- A flat plate that stands out from a cutter's motor and anchors a safety rope.
- Datum: motor axis, and the middle of the plate's slot in the motor housing; x forward.
- Housing: radius 34 mm, from x = −52 to 62.
- Slot: 80 × 8.5 mm with round ends, floor at radius 32.5 mm; the plate is welded there.
- Behind the housing, from x = −101, are parts of radius 34 mm that must come off to the rear without touching the plate.
- The rope's eye sits on a bobbin with a 20 mm flange under an M8 bolt, at x = −66, radius 52 mm.
- Rope pull: 500 N, rearward.
- Sewer water. 120 a year.

The rope must be held behind the housing, over parts that have to come off. So the plate is welded only to the housing and reaches back as a free arm to x = −104. There its lower edge is at radius 35 mm, 1 mm clear of the parts beneath.

It is laser cut from 8 mm 304 plate, which fits the 8.5 mm slot and welds to the housing. The tongue is 71 mm long with square ends, because the slot's straight part is 71.5 mm. It reaches the floor at radius 32.5 mm and sets the plate's place for welding.

The outer edge at radius 62 mm just covers the bobbin's flange. The bolt hole is 8.5 mm and leaves 5.7 mm of metal above it, or 46 mm², ample for 500 N. Both outer corners are cut back by 14 × 21 mm, so that the plate doesn't catch on roots. A row of five smaller holes runs along the same radius.

CAD program (CadQuery, mm):

```python
"""Motor fin."""

import cadquery as cq

CLEAR = {5: 5.5, 6: 6.6, 8: 8.5}
HOUSING_X = 390
FRONT_X = 504
FIN_T = 8
SEAT_X = 442
SEAT_L = 80
SEAT_R = 32.5
TONGUE_L = SEAT_L - FIN_T - 1
FIN_X, FIN_R, FIN_FOOT, FIN_CLEAR, FIN_CHAMFER = 338, 62, 34.2, 35, (14, 21)  # behind the housing a fin stands clear
FIN_HOLE_R, FIN_HOLES, FIN_ANCHOR = 52, {358: 5.8, 411: 5.8, 429: 5.8, 465: 6.6, 483: 6.6}, 376  # station: diameter; the small ones are as fine as the laser cuts


def tongue():
    """Stands in a slot of the housing; the fin is drawn about the slot's middle, which is at station SEAT_X."""
    return [(-TONGUE_L / 2, FIN_FOOT), (-TONGUE_L / 2, SEAT_R), (TONGUE_L / 2, SEAT_R), (TONGUE_L / 2, FIN_FOOT)]


rear, heel, front, (along, down) = FIN_X - SEAT_X, HOUSING_X + 2 - SEAT_X, FRONT_X - SEAT_X, FIN_CHAMFER
fin = (
    cq.Workplane("XY")
    .polyline([(rear, FIN_CLEAR), (heel, FIN_CLEAR), (heel + 2, FIN_FOOT), *tongue(), (front, FIN_FOOT), (front, FIN_R - down), (front - along, FIN_R), (rear + along, FIN_R), (rear, FIN_R - down)])
    .close()
    .extrude(FIN_T / 2, both=True)
)
holes = cq.Workplane("XY")
for x, d in FIN_HOLES.items():
    holes = holes.moveTo(x - SEAT_X, FIN_HOLE_R).circle(d / 2)
holes = holes.moveTo(FIN_ANCHOR - SEAT_X, FIN_HOLE_R).circle(CLEAR[8] / 2)

result = fin.cut(holes.extrude(FIN_T, both=True))
```
